- Front half of the top cover on a serving robot's base. It keeps spilt drinks off the electronics below and carries no tray load.
- Datum: the floor under the middle of the drive axle; x across, y aft.
- Deck: upper face at z = 209 mm, with M4 nuts at (±90, -185) and (±120, -40). Screws are driven from above.
- The cover's top lies at z = 248. In front its lower edge stays above z = 161, where a lidar looks out.
- Two 16 mm pillars pass up through it at (±140, -150), each with a V-ring seal.
- The rear cover starts at y = 6. A foam strip, 3 mm when squeezed, fills the joint.
- Post feet rise through it outboard of x = ±204.5, aft of y = -32. The covers round them end at z = 251, on foam 2 mm thick when squeezed.
- Ahead of each post the skirt below rises in a hump to z = 222.5, with a 0.5 mm joint to this cover. From the posts' front edges aft, white covers form the base's sides, their inner faces at x = ±228.
- A textured panel 1 mm thick is taped on the top, inside the rim and round the collars, upstands and wells.
- A depth camera looks forward and 25° up through a bezel taped on at (0, -246, 251). The bezel's face is 124 x 46 mm.
- Wiped daily; 3,000 a year.

This cover has to look clean and shed liquid, and every hole in it is a possible leak. I mould it in PC-ABS with a 3 mm wall, pulled straight up.

The deck lies 39 mm below the top, so four wells reach down to it. Each ends in a 3 mm floor that the M4 screw clamps flat on the metal; a rubber plug can close the well above.

Round each pillar an upstand rises 4 mm, 3 mm of it above the panel, so a puddle has to climb before it reaches the 18 mm hole. The V-ring rests on its rim.

The joint to the rear cover can't be trusted to foam alone. The shell therefore reaches under it with a gutter, 12 mm wide with a raised lip, which holds the foam and catches what passes. Its ends are open, so a leak runs out at x = ±202 and drips on the soles of the post feet. From there it runs inboard and reaches the deck at x = ±162, 90 mm outboard of the nearest board.

A notch about 118 mm wide in the front edge opens the camera's view and stays hidden behind the bezel. Collars 1 mm high surround the post feet, and small blends sweep up into the posts.

The part in CadQuery (millimetres):

```python
"""Upper shell."""

import math
import cadquery as cq

AXLE_Y = 20
BASE_HALF = 243
BASE_WALL = 3
BASE_STEP = 12
BASE_PLAN = [(0, -270, 650), (BASE_HALF, -222, 105), (BASE_HALF, 230, 80), (0, 272, 650), (-BASE_HALF, 230, 80), (-BASE_HALF, -222, 105)]
WAIST_Z = 126
BASE_TOP = 248
SLIT_TOP = 161
HUMP_REAR, HUMP_FRONT = [(110, 60), (110, 114), (20, 126, 12), (-40, 220, 28)], [(-142, 220, 48), (-186, 60)]
SHELL_SEAM = 3
POST_LEAN, POST_Y = 7.5, -6
POST_HALF, POST_TAPER, POST_BEVEL = 57, 0.65, 11  # half width at the floor, degrees of taper, width of the bevels
FOOT_IN, FOOT_OUT = 202, BASE_HALF - BASE_STEP
SEAM = 0.6
WALL = 2.5
DECK_Z = 209
PILLAR_D = 16
TRAY_PILLAR_SPAN = (280, 300)
SHELL_WELLS = [(90, -185), (120, -40)]
ALL = (-1500, 1500)


def tan(degrees):
    return math.tan(math.radians(degrees))


def pairs(*points):
    """Each point and its mirror image across the centre plane."""
    return [(side * p[0], *p[1:]) for p in points for side in (1, -1)]


def outline(workplane, corners, inset=0):
    """A closed wire from anticlockwise corners with their radii, drawn smaller by inset."""
    points, ends = [cq.Vector(c[0], c[1]) for c in corners], []
    for k, corner in enumerate(corners):
        a, b = (points[k] - points[k - 1]).normalized(), (points[(k + 1) % len(points)] - points[k]).normalized()
        turn = math.atan2(a.cross(b).z, a.dot(b))
        inward = cq.Vector(-a.y - b.y, a.x + b.x).normalized()
        tip = points[k] + inward * (inset / math.cos(turn / 2))
        if len(corner) == 2:
            ends.append([tip])
            continue
        radius = max(corner[2] - inset * math.copysign(1, turn), 0.5)
        reach, sag = radius * abs(math.tan(turn / 2)), radius * (1 / math.cos(turn / 2) - 1)
        ends.append([tip - a * reach, tip + inward * math.copysign(sag, turn), tip + b * reach])
    wire = workplane.moveTo(ends[-1][-1].x, ends[-1][-1].y)
    for end in ends:
        wire = wire.lineTo(end[0].x, end[0].y)
        if len(end) == 3:
            wire = wire.threePointArc(end[1], end[2])
    return wire.close()


def block(xs, ys, zs):
    """A box between two values on each axis."""
    return cq.Workplane("XY", origin=(xs[0], ys[0], zs[0])).box(xs[1] - xs[0], ys[1] - ys[0], zs[1] - zs[0], centered=False)


def bosses(points, d, start, end, draft):
    """Round bosses, d across at start and narrowing by draft toward end."""
    length = abs(end - start)
    way = cq.Vector(0, 0, math.copysign(1, end - start))
    boss = cq.Solid.makeCone(d / 2, d / 2 - length * tan(draft), length, cq.Vector(0, 0, start), way)
    return cq.Workplane("XY").pushPoints(points).eachpoint(lambda at: boss.moved(at), True)


def plan(inset, z):
    return outline(cq.Workplane("XY", origin=(0, 0, z)), BASE_PLAN, inset).val()


def hump_prism(grow):
    """The skirt's hump, drawn from the side."""
    corners = HUMP_REAR + [(p[0] - 7, *p[1:]) for p in HUMP_FRONT]
    return outline(cq.Workplane("YZ", origin=(-300, 0, 0)), corners, -grow).extrude(600)


def upper_body(wall=0):
    """The base above the waist."""
    body = cq.Solid.makeLoft([plan(wall + BASE_STEP - 1, WAIST_Z - wall), plan(wall + BASE_STEP + 1, BASE_TOP - wall)], True)
    return cq.Workplane(obj=body).faces(">Z").edges().fillet(4 - wall)


COLLAR, COLLAR_H = [(188, -80, 14), (225, -80), (225, 88), (188, 88, 14)], 1
TOE_XS, TOE_ROWS, TOE_HOLLOW = (200, 224.5), [(22, -0.2), (14, 1.5), (8.5, 4.5), (5, 8), (3.5, 12)], [(15, -3.5), (4, 5.5)]  # reach ahead of the post, rise
CAMERA_PORT, CAMERA_PORT_Y = [(-58, 226, 14), (58, 226, 14), (62, 290), (-62, 290)], -195
LAP = (2 * FOOT_IN, 12)
LAP_Z = BASE_TOP - BASE_WALL - 2
POST_PORT_YS = (-32, 47)
POST_SEAL_Z = BASE_TOP + COLLAR_H + 2
UPSTAND = (PILLAR_D + 7, 4)
POST_FOOT_Y = POST_Y - AXLE_Y + POST_SEAL_Z * tan(POST_LEAN)


def post_foot_half(x):
    """Half the length of a post where it stands on the base, at x across its bevel."""
    return (POST_HALF - POST_BEVEL - POST_SEAL_Z * tan(POST_TAPER) + (POST_BEVEL + 1) * (x - FOOT_IN) / (FOOT_OUT - FOOT_IN)) / math.cos(math.radians(POST_LEAN))


def toes(rows=TOE_ROWS, wall=0):
    """The blends that sweep up from the collars into the front of the posts."""
    sections = []
    for reach, rise in rows:
        inner, outer = TOE_XS[0] + wall, TOE_XS[1] - wall
        corners = [(x, POST_FOOT_Y - post_foot_half(x) - 2 * SEAM - ahead) for x, ahead in ((inner, reach), (outer, reach), (outer, wall), (inner, wall))]
        level = cq.Workplane("XY", origin=(0, 0, BASE_TOP + COLLAR_H + rise))
        sections.append(outline(level, corners, rise * tan(2)).val())
    return cq.Workplane(obj=cq.Solid.makeLoft(sections)).mirror("YZ", union=True)


def deck_wells(body, points, pillars):
    """Screw wells from the base's top down to the deck, upstands round the tray pillars, and openings for the post feet."""
    ports = block((FOOT_IN + WALL, 300), POST_PORT_YS, (DECK_Z, 300)).mirror("YZ", union=True)
    screws = cq.Workplane("XY", origin=(0, 0, DECK_Z)).pushPoints(points).circle(5 / 2).extrude(BASE_TOP - DECK_Z)
    return (
        body.union(bosses(points, 15, BASE_TOP - 1, DECK_Z, draft=1))
        .cut(bosses(points, 10.6, BASE_TOP + 1, DECK_Z + BASE_WALL, draft=1))
        .cut(screws)
        .union(bosses(pillars, UPSTAND[0], BASE_TOP, BASE_TOP + UPSTAND[1], draft=2))
        .cut(bosses(pillars, PILLAR_D + 2.2, BASE_TOP - BASE_WALL, BASE_TOP + UPSTAND[1], draft=1))
        .cut(ports)
    )


def collars(body, ys):
    """The raised plate round the foot of each post, between two values of y."""
    plate = outline(cq.Workplane("XY", origin=(0, 0, BASE_TOP - 0.5)), COLLAR).extrude(COLLAR_H + 0.5).intersect(block(ALL, ys, ALL))
    hollow = outline(cq.Workplane("XY", origin=(0, 0, BASE_TOP - BASE_WALL)), COLLAR, BASE_WALL).extrude(COLLAR_H)
    return body.union(plate.mirror("YZ", union=True)).cut(hollow.mirror("YZ", union=True))


def behind_post_edge(gap):
    """All that lies aft of the front edge of the white post covers."""
    return (
        cq.Workplane("XY")
        .box(700, 500, 700, centered=(True, False, False))
        .rotate((0, 0, 0), (1, 0, 0), -POST_TAPER)
        .translate((0, -POST_HALF - gap, 0))
        .rotate((0, 0, 0), (1, 0, 0), -POST_LEAN)
        .translate((0, POST_Y - AXLE_Y, 0))
    )


part = (
    upper_body()
    .cut(upper_body(BASE_WALL))
    .intersect(block(ALL, (-300, SHELL_SEAM), (SLIT_TOP, 300)))
    .cut(hump_prism(3))
    .cut(behind_post_edge(SEAM).cut(block((5.2 - FOOT_OUT, FOOT_OUT - 5.2), (-300, 600), (-100, 800))))
)
part = collars(part, (-300, SHELL_SEAM))
part = part.union(toes()).cut(toes(TOE_HOLLOW, WALL))
part = deck_wells(part, pairs(*SHELL_WELLS), pairs((TRAY_PILLAR_SPAN[0] / 2, -TRAY_PILLAR_SPAN[1] / 2)))

lap = [(-WALL + 0.2, -WALL), (LAP[1] - 0.2, -WALL), (LAP[1], 1.4), (LAP[1] - 2, 1.4), (LAP[1] - 2.2, 0), (0, 0), (0, 3.5), (-WALL, 3.5)]
gutter = cq.Workplane("YZ", origin=(0, SHELL_SEAM, LAP_Z)).polyline(lap).close().extrude(LAP[0] / 2, both=True)
part = part.union(gutter)  # a gutter under the seam holds the seal
part = part.cut(outline(cq.Workplane("XZ", origin=(0, CAMERA_PORT_Y, 0)), CAMERA_PORT).extrude(60))

result = part
```
